- Ends the swing of the front and rear wheel arms on one side of a rover, at 10° either way from mid travel.
- Datum: the middle between the two arms, and the ground. Sizes are (along, up) in mm.
- Arm pivots: (±78.2, 171).
- Each arm has a hardened 8 mm pin, 57 mm from its pivot. At mid travel the pins stand at (±22.7, 158.2).
- The plate lies flat on the suspension bracket, which has bores for 8 mm shoulder screws at (±19, 203).
- Hexagon posts, 15 mm across corners, stand on the bracket at (±47.5, 203). The chassis plate's underside is at 213.
- If a strut fails, a hard bump puts 3.6 kN on one pin.
- Wet and muddy; 40 a year.

Two curved slots in a flat plate stop both arms in both directions, so one laser-cut piece does the work of four stops. In 4 mm S235 the pin's pressure is 3.6 kN / (8 x 4) = 112 MPa. A 2 mm plate would see 225, close to yield.

Each slot follows the 57 mm radius and is 8.8 mm wide, so the pin runs free by 0.4 mm a side. Lobes of 10.5 mm widen it at the middle and both ends. The end lobes are placed so that the pin touches at exactly 10°.

The lower part is 82 mm wide to leave metal round the slots. Above 186 mm it narrows to 54 mm, because the full width would touch the hexagon posts. The two 8 mm screw holes are reamed, so the screws' shoulders take the blow, not friction. Paint keeps off the rust.

The part in OpenSCAD (millimetres):

```openscad
// Stop plate.

$fn = 96;

SHOULDER_D = 8;
WHEELBASE = 458;
TYRE_D = 235;
AXLE_Z = TYRE_D / 2;
ARM_L = 160;
PIVOT_Z = 171;
ARM_DROOP = asin((PIVOT_Z - AXLE_Z) / ARM_L);
PIVOT_Y = WHEELBASE / 2 - ARM_L * cos(ARM_DROOP);
ARM_SWING = 10;
TAIL_R = 57;
TAIL_DIP = 13;
STOP_PIN_D = 8;
STOP_LOBE_D = 10.5;
SIDE_BOLT_Z = 203;
STOP_BOLT_Y = 19;
STOP_PLATE_T = 4;
CHASSIS_Z = 213;

half = [[41, 125], [41, 186], [27, 186], [27, CHASSIS_Z - 1]];
radii = [18, 6, 4, 4];
lobe_turn = ARM_SWING - (STOP_LOBE_D - STOP_PIN_D) / 2 / TAIL_R * 180 / PI;

function polar(radius, angles) = [for (a = angles) radius * [cos(a), sin(a)]];

function reversed(list) = [for (i = [len(list) - 1 : -1 : 0]) list[i]];

function both_sides(half) = concat(half, [for (p = reversed(half)) [-p.x, p.y]]);

// The arc that rounds corner p between its neighbours a and b.
function corner(a, p, b, r) =
    let (
        u = (a - p) / norm(a - p),
        v = (b - p) / norm(b - p),
        h = acos(u * v) / 2,
        centre = p + (u + v) / norm(u + v) * r / sin(h),
        start = p + u * r / tan(h) - centre,
        from = atan2(start.y, start.x),
        turn = sign(cross(-u, v)) * (180 - 2 * h),
        steps = ceil($fn / 4)
    )
    [for (q = polar(r, [for (i = [0 : steps]) from + turn * i / steps])) centre + q];

// A polygon with one radius for each corner.
module outline(points, radii) {
    n = len(points);
    polygon([
        for (i = [0 : n - 1])
            each corner(points[(i + n - 1) % n], points[i], points[(i + 1) % n], radii[i])
    ]);
}

// An arc-shaped band about the origin.
module arc_slot(radius, width, from, to) {
    steps = 24;
    angles = [for (i = [0 : steps]) from + (to - from) * i / steps];
    polygon(concat(
        polar(radius + width / 2, angles),
        polar(radius - width / 2, reversed(angles))
    ));
}

module swing_slot() {
    translate([PIVOT_Y, PIVOT_Z]) rotate(180) {
        arc_slot(TAIL_R, STOP_PIN_D + 0.8, TAIL_DIP - lobe_turn, TAIL_DIP + lobe_turn);
        for (p = polar(TAIL_R, [TAIL_DIP - lobe_turn, TAIL_DIP, TAIL_DIP + lobe_turn]))
            translate(p) circle(d = STOP_LOBE_D);
    }
}

linear_extrude(STOP_PLATE_T)
    difference() {
        outline(both_sides(half), concat(radii, reversed(radii)));
        for (side = [0, 1]) mirror([side, 0]) {
            swing_slot();  // the slot ends the arm's swing
            translate([STOP_BOLT_Y, SIDE_BOLT_Z]) circle(d = SHOULDER_D);
        }
    }
```
